The lowest joint of a robot arm shows its state by a glowing ring. Design the ring that spreads the light, for 100 arms a year.

It sits on the end of a painted aluminium casting. From the casting's shoulder, at z = 0, a step of 175 mm diameter runs up to the casting's mouth at z = 12 mm. Below the shoulder the casting is 186 mm across, and your ring should continue that line.

An LED strip is wrapped round the step, from z = 2.8 to 6.8 mm, and measures 178 mm over its outside. It must not show as single dots. Above, a turning ring of the same 186 mm starts at z = 12.5 mm and must never rub.

People touch the ring, but it carries no load.

Opal acrylic scatters the light and polishes well. At 100 a year a mould of this size would not pay, so the ring is turned from tube.

In section it is an L. The outer wall runs from 181 to 186 mm in diameter, so 2.5 mm of opal lies in front of the LEDs. It also stands 1.5 mm away from them, which helps the dots to blend. It is 12 mm long and covers the whole step.

A 2 mm flange at the top reaches in to 175.2 mm. It centres the ring on the step with 0.1 mm all round, and closes the LEDs' room from above. Its underside lies at z = 10 mm, clear of the strip.

The top ends at z = 12 mm, 0.5 mm below the turning ring. Its edges have small chamfers, since hands touch them. The ring is glued on.

CAD program (build123d, mm):

```python
"""Light ring base. z = 0 is the gear's output face here; the casting's shoulder lies at z = -4, its mouth at z = 8."""

from dataclasses import dataclass
from build123d import *

@dataclass(frozen=True)
class Drive:
    """One size of joint drive. Its axis is z; the gear's output face lies at z = 0, the motor below."""

    size: int
    ratio: int
    gear_d: float
    gear_circle: float
    gear_screw: int
    gear_screws: int
    roller_w: float
    roller_d: float
    tilt: int
    spline_w: float
    pitch_d: float
    inner_d: float
    out_circle: float
    out_screw: int
    out_screws: int
    pilot_d: float
    flange_t: float
    seat_t: float
    motor_d: float
    motor_l: float
    rotor_d: float
    housing_d: float
    housing_screw: int
    housing_screws: int
    shaft_d: float
    shaft_bore: float
    bearing_d: float
    tube_d: float
    tube_bore: float
    journal_d: float
    tube_bearing_d: float
    hub_bore: float
    brake_l: float
    lead_r: float
    lead_hole: float
    wire: float
    board: "Board"
    bearing: int
    tube_bearing: int
    watts: int
    brake_nm: float
    rated: int
    peak: int
    speed: int
    socket_z: float = 0
    plug_l: float = 0
    contacts: tuple = ()
    disc_screw: int = 0
    first_screw: float = 90
    spreader: bool = False
    nose: float = 0  # what a second row of rollers adds in front

    label = property(lambda s: f"size {s.size}" + " long" * bool(s.nose))
    roller_z = property(lambda s: -1 - s.roller_w - s.nose)
    row_zs = property(lambda s: sorted({-2.5 - s.roller_w / 2 - back for back in (0, s.nose)}))
    flange_z = property(lambda s: s.roller_z - s.spline_w)
    seat_z = property(lambda s: s.flange_z - s.flange_t)
    stator_z = property(lambda s: s.seat_z - 2)
    housing_z = property(lambda s: s.stator_z - s.motor_l - 4)
    rear_z = property(lambda s: s.housing_z - BEARING_W - LIP)
    brake_z = property(lambda s: s.rear_z - s.brake_l)
    shaft_z = property(lambda s: s.brake_z - GAP - ENCODER_T)
    board_z = property(lambda s: s.brake_z - READ_HEAD_H - SPACER_L)
    mouth_z = property(lambda s: s.gear_screw + 2)
    bearing_seat = property(lambda s: s.bearing_d + 0.025)  # H7, with retaining compound
    seat_bore = property(lambda s: s.housing_d + 1)
    housing_circle = property(lambda s: (s.motor_d + s.housing_d) / 2)
    out_depth = property(lambda s: 1.5 * s.out_screw + 3)
    dowel_d = property(lambda s: min(s.out_screw - 1, 6))
    cup_z = property(lambda s: -s.out_depth - s.nose)
    land_z = property(lambda s: s.cup_z + 1.5)
    ring_z = property(lambda s: s.brake_z - READ_HEAD_H - GAP)
    nose_d = property(lambda s: s.shaft_d - 3)


@dataclass(frozen=True)
class Board:
    """A round board. The sockets beside its hole open at hole_x; hole_ys are their places for minus, plus and data."""

    name: str
    d: float
    hole: float
    circle: float
    first_screw: float
    plug_h: float
    hole_x: float
    hole_ys: tuple
    data_at: tuple = ()
    phase_pitch: float = 0
    phase_y: float = 0
    phase_hole: float = 0


@dataclass(frozen=True)
class Seam:
    """A roll joint seen from outside: a light ring on the motor's link, then a bright ring on the next. In its drive's coordinates.
    The next link's neck stands on the gear's output ring and reaches round it with a sleeve. Slanted screws draw it down; the bright ring covers them."""

    drive: Drive
    d: float
    light_l: float
    step_d: float
    rim_h: float
    web: float
    recess_d: float
    screws: int
    first_screw: float = 0
    sleeve_l: float = 8.5
    step_cutter: float = 20

    shoulder_z = property(lambda j: j.drive.mouth_z - j.light_l)
    under_z = property(lambda j: j.drive.mouth_z + GAP)
    floor_z = property(lambda j: j.under_z + j.web)
    rim_z = property(lambda j: j.under_z + j.rim_h)
    neck_z = property(lambda j: j.rim_z + GAP)
    joint_z = property(lambda j: j.under_z + j.sleeve_l)
    cast_z = property(lambda j: j.under_z - STOCK)
    sleeve_d = property(lambda j: j.d - 2 * SEAM_COVER_T)
    pilot_d = property(lambda j: j.sleeve_d - 2 * LINK_WALL)
    neck_bore = property(lambda j: j.recess_d + 2)


GAP = 0.5
EDGE = 0.5
STOCK = 2.5
LINK_WALL = 6
BEARING_W = 7
LIP = 1.5
READ_HEAD_H = 5.5
SPACER_L = 5
ENCODER_T = 2.5
SEAM_COVER_T = 2.5
HEAVY = 3.6
MEDIUM = 2.4
LIGHT = 1.6
SIGNAL = 0.8
LARGE_BOARD = Board("large", 90, 32, 76, 90, 4.2, -25, (-3.6, 3.6, -12.5), (24, -17), 13, -38.7, 2.8)
SIZE_40 = Drive(40, 160, gear_d=160, gear_circle=147, gear_screw=6, gear_screws=12, roller_w=28, roller_d=7, tilt=760, spline_w=20, pitch_d=102, inner_d=126,
                out_circle=84, out_screw=8, out_screws=8, pilot_d=44, flange_t=9, seat_t=14, motor_d=120, motor_l=40, rotor_d=74,
                housing_d=134, housing_screw=4, housing_screws=6, shaft_d=45, shaft_bore=34, bearing_d=58, tube_d=32, tube_bore=27, journal_d=30, tube_bearing_d=37,
                hub_bore=33, brake_l=18, lead_r=41, lead_hole=6.6, wire=4.5, board=LARGE_BOARD, bearing=6809, tube_bearing=6706,
                watts=1400, brake_nm=5, rated=460, peak=750, speed=120, socket_z=7, plug_l=18, disc_screw=4, first_screw=0, spreader=True,
                contacts=((7, (HEAVY, MEDIUM, MEDIUM) * 2), (13, (LIGHT, LIGHT, SIGNAL) * 4)))
BASE_SEAM = Seam(SIZE_40, d=186, light_l=12, step_d=175, rim_h=16, web=4.5, recess_d=148, screws=20, sleeve_l=10)


def half_section(corners, edge=EDGE):
    """The sketch to revolve about z, from (diameter, z) corners. Every square outside corner gets a lead-in chamfer."""
    points = [Vector(d / 2, 0, z) for d, z in corners]
    triples = list(zip(points[-1:] + points, points, points[1:] + points[:1]))
    sense = sum(here.cross(after).Y for _, here, after in triples)
    outline = []
    for before, here, after in triples:
        back, on = before - here, after - here
        if edge and here.X > 0 and on.cross(back).Y * sense > 0 and abs(back.dot(on)) < 1e-6:
            size = min(edge, 0.4 * back.length, 0.4 * on.length)
            outline += [here + back.normalized() * size, here + on.normalized() * size]
        else:
            outline.append(here)
    return Face(Wire.make_polygon(outline))


j = BASE_SEAM

top, bore = j.drive.mouth_z, j.step_d + 0.2
with BuildPart() as ring:
    revolve(half_section([(bore, top), (j.d, top), (j.d, j.shoulder_z), (j.d - 5, j.shoulder_z), (j.d - 5, top - 2), (bore, top - 2)], 0.3), Axis.Z)

result = ring.part
```
